- Job: close a robot's left drive gearbox (left as seen from ahead) on the wheel side and carry the axle's main bearing. The gearbox swings as a suspension arm.
- Datum: axle axis; u rearward, v up, w outward from the joint.
- Bearings: 6007 at (0, 0), w 26 to 40; 6202 at (-66, 0), w 26 to 37; pivot 6204 at (-275, 85), w 28 to 42.
- The first two are already on their shafts when this half slides over them.
- Shaft seal 35 x 52 x 7, outside the 6007; the wheel begins at w 60.
- Large gear: tip radius 54.3, to w 23.
- Inner half: M6 threads at (50, ±50), (-46, ±55), (-112, ±46), (-258, 30), (-232, 80); 6 mm pins standing out 10 mm at (56, 32) and (-162, 0).
- Caster arm under v 11: M10 at u -228 and -288, w 21.
- Tyre load 1.2 kN at w 85. Floor at v -100; keep 30 mm clear.
- 60 a year, greased for life.

This half goes on last, over two bearings that already sit on meshed shafts. That settles the fits: the 6007 and 6202 seats are sliding fits, each 0.2 mm deeper than its ring, so the joint closes before a bearing is squeezed. Only the pivot bearing is pressed in.

Milled 6061-T6 holds these bores in line. The body is 42 mm thick with a 26 mm deep gear room, which clears the large gear by 2.7 mm at its tips and 3 mm at its side. A 74 mm boss adds 8 mm for the seal and ends 10 mm short of the wheel.

The tyre's load puts 1205 × 116/64 = 2.2 kN on the main bearing, if the axle's other bearing sits 64 mm further in.

One pin has a round reamed hole. The other has an 8 x 6.04 mm slot that points at the first, so the 220 mm between them may vary without jamming. The screw heads sink 7 mm into the face.

The model, in build123d:

```python
"""Gear case A. In the finished solid x is u, y is -v (down) and z is w + 240, so the joint lies at z 240.
It is drawn as the right-hand case, with y up, and mirrored at the end."""

import math
from functools import cache
from build123d import *

def grid(us, vs):
    return [(u, v) for u in us for v in vs]


CASTER_H = 96
WHEEL_D = 200
AXLE_Z = WHEEL_D / 2
HELIX = 15
FIRST, SECOND = (1, 17, 85), (1.5, 17, 68)  # module, teeth of the pinion, teeth of the gear: 20:1
LAY_Y = -SECOND[0] * (SECOND[1] + SECOND[2]) / 2 / math.cos(math.radians(HELIX))
MOTOR_Y = LAY_Y - FIRST[0] * (FIRST[1] + FIRST[2]) / 2 / math.cos(math.radians(HELIX))
PIVOT_Y = -275
PIVOT_Z = 185
SPLIT = 240
ROOM_OUT = 266
CASE_FACE = 282
SEAL_FACE = 290
END_PLAY = 0.2
ARM_T = 15
ARM_SCREWS = grid((218, 261), (-228, -288))
ARM_TAP = 26
ARM_TOP, NOSE_R = CASTER_H + ARM_T, 30  # the caster arm lies under the nose of the gearbox
CLEAR = {3: 3.4, 4: 4.5, 5: 5.5, 6: 6.6, 8: 9, 10: 11}  # ISO 273
PITCH = {3: 0.5, 4: 0.7, 5: 0.8, 6: 1, 8: 1.25, 10: 1.5, 12: 1.75}
BOTH = (-1, 1)
LEAD_IN = 0.5


def level(z):
    return Plane.XY.offset(z)


def outline(points, plane=Plane.XY, inset=0):
    """A sketch through corners (u, v), or (u, v, radius) where they are rounded."""
    corners = [p[:2] for p in points]
    if sum(a[0] * b[1] - a[1] * b[0] for a, b in zip(corners, corners[1:] + corners[:1])) < 0:
        corners.reverse()
    with BuildSketch(plane) as sketch:
        Polygon(*corners, align=None)
        for u, v, radius in (p for p in points if len(p) == 3):
            fillet(sketch.vertices().sort_by_distance((u, v, 0))[0], radius)
        if inset:
            offset(amount=-inset, kind=Kind.INTERSECTION)
    return sketch.sketch


def discs(plane, spots, d):
    with BuildSketch(plane) as sketch:
        with Locations(*spots):
            Circle(d / 2)
    return sketch.sketch


def pierce(sketch, reach=12):
    """Cuts the sketch through the wall that it lies on."""
    extrude(sketch, amount=reach, both=True, mode=Mode.SUBTRACT)


def edges_at(part, z):
    return part.edges().filter_by(lambda e: abs(e.bounding_box().min.Z - z) < 0.01 and abs(e.bounding_box().max.Z - z) < 0.01)


def handed(spots, hand):
    return [(u, hand * v) for u, v in spots]


@cache
def hole_tool(*corners):
    with BuildPart() as tool:
        revolve(outline(list(corners), Plane.XZ), Axis.Z)
    return tool.part


def sink(plane, spots, *corners):
    """Sinks holes of that half section (r, z) into the face; z counts along the plane's normal."""
    tool = hole_tool(*corners)
    with Locations(*on(plane, spots)):
        add(tool, mode=Mode.SUBTRACT)


def tapped(plane, spots, size, depth):
    """Blind tapped holes, drilled three pitches deeper."""
    core, drilled = (size - PITCH[size]) / 2, depth + 3 * PITCH[size]
    sink(plane, spots, (0, 0), (size / 2, 0), (size / 2, -depth), (core, -depth), (core, -drilled), (0, -drilled - 0.6 * core))


def seat(plane, spots, d, depth):
    """A bored seat with a lead-in."""
    sink(plane, spots, (0, 0), (d / 2 + LEAD_IN, 0), (d / 2, -LEAD_IN), (d / 2, -depth), (0, -depth))


def on(plane, spots):
    """Places on a face, z along its normal."""
    return [plane.location * Pos(u, v) for u, v in spots]


BEARINGS = {"6002": (15, 32, 9), "6004": (20, 42, 12), "6005": (25, 47, 12), "6007": (35, 62, 14), "6202": (15, 35, 11), "6204": (20, 47, 14)}
N7_FIT = 0.02
PIVOT_SEAT = (BEARINGS["6204"][1] - N7_FIT, BEARINGS["6204"][2])
MAIN_SEAT = (BEARINGS["6007"][1], BEARINGS["6007"][2] + END_PLAY)  # H7: the case slides over this ring
RISE, NOSE_LOW, NOSE_END, NOSE_WINDOW = PIVOT_Z - AXLE_Z, ARM_TOP - AXLE_Z, PIVOT_Y - NOSE_R, ([(-194, 46)], 42)
ROCKER = [(64, 64, 12), (-140, 64, 60), (PIVOT_Y + 10, RISE + NOSE_R, NOSE_R), (NOSE_END, RISE + NOSE_R, NOSE_R), (NOSE_END, NOSE_LOW, 3), (-178, NOSE_LOW, 10),
          (-166, -32, 20), (-146, -55, 15), (-70, -64, 100), (64, -64, 14)]
GEAR_ROOM = ((0, 57), (LAY_Y, 48), (MOTOR_Y, 26))
CASE_SCREWS = [(u, s * v) for u, v in ((50, 50), (-46, 55), (-112, 46)) for s in BOTH] + [(-258, 30), (-232, 80)]
DOWELS, CASE_SCREW_SEAT = [(56, 32), (-162, 0)], CASE_FACE - 7
DOWEL_SLOT, DOWEL_DEPTH = (8, 6.04), 12  # the case has a reamed hole for the first dowel, and for the second a slot that points at the first
DOWEL_LINE = math.degrees(math.atan2(DOWELS[0][1] - DOWELS[1][1], DOWELS[0][0] - DOWELS[1][0]))
AXLE_AT = [(0, 0)]
LAY_AT = [(LAY_Y, 0)]
PIVOT_AT = [(PIVOT_Y, RISE)]
SEAL = (35, 52, 7)
SEAL_BOSS_D = 74
PIVOT_BORE = 38


def gear_room(plane=Plane.XY):
    with BuildSketch(plane) as sketch:
        for u, radius in GEAR_ROOM:
            with Locations((u, 0)):
                Circle(radius)
        fillet(sketch.vertices().filter_by(lambda v: abs(v.Y) > 1), 12)
    return sketch.sketch


def dowel_slot(plane, hand=1):
    with BuildSketch(plane) as sketch:
        with Locations(*handed(DOWELS[1:], hand)):
            SlotOverall(*DOWEL_SLOT, rotation=hand * DOWEL_LINE)
    return sketch.sketch


ARM_SEAT = Plane.XZ.offset(-NOSE_LOW)  # the nose's underside


@cache
def make_gear_case_b():
    """The outer half of the right rocker, with the axle's main bearing and seal."""
    with BuildPart() as part:
        extrude(outline(ROCKER, level(SPLIT)), amount=CASE_FACE - SPLIT)
        extrude(discs(level(CASE_FACE), AXLE_AT, SEAL_BOSS_D), amount=SEAL_FACE - CASE_FACE)
        extrude(gear_room(level(SPLIT)), amount=ROOM_OUT - SPLIT, mode=Mode.SUBTRACT)
        seat(-level(ROOM_OUT), AXLE_AT, *MAIN_SEAT)
        seat(-level(ROOM_OUT), LAY_AT, BEARINGS["6202"][1], BEARINGS["6202"][2] + END_PLAY)
        extrude(discs(level(ROOM_OUT + BEARINGS["6202"][2] - 1), LAY_AT, 29), amount=2, mode=Mode.SUBTRACT)
        seat(level(SEAL_FACE), AXLE_AT, *SEAL[1:])
        pierce(discs(level(CASE_FACE), AXLE_AT, 48))
        seat(level(CASE_FACE), PIVOT_AT, *PIVOT_SEAT)
        pierce(discs(level(SPLIT), PIVOT_AT, PIVOT_BORE), SPLIT)
        pierce(discs(level(SPLIT), CASE_SCREWS, CLEAR[6]), SPLIT)
        extrude(discs(level(CASE_SCREW_SEAT), CASE_SCREWS, 11), amount=CASE_FACE - CASE_SCREW_SEAT, mode=Mode.SUBTRACT)
        seat(-level(SPLIT), handed(DOWELS[:1], -1), 6, DOWEL_DEPTH)
        extrude(dowel_slot(level(SPLIT)), amount=DOWEL_DEPTH, mode=Mode.SUBTRACT)
        chamfer(edges_at(part, SPLIT).sort_by_distance((*DOWELS[1], SPLIT))[:4], LEAD_IN)
        pierce(discs(level(SPLIT), *NOSE_WINDOW), SPLIT)
        tapped(ARM_SEAT, [(y, x) for x, y in ARM_SCREWS[2:]], 10, ARM_TAP)
    return part.part


piece = make_gear_case_b()
about = Plane.XZ

with BuildPart() as part:
    add(piece)
    mirror(about=about, mode=Mode.REPLACE)

result = part.part
```
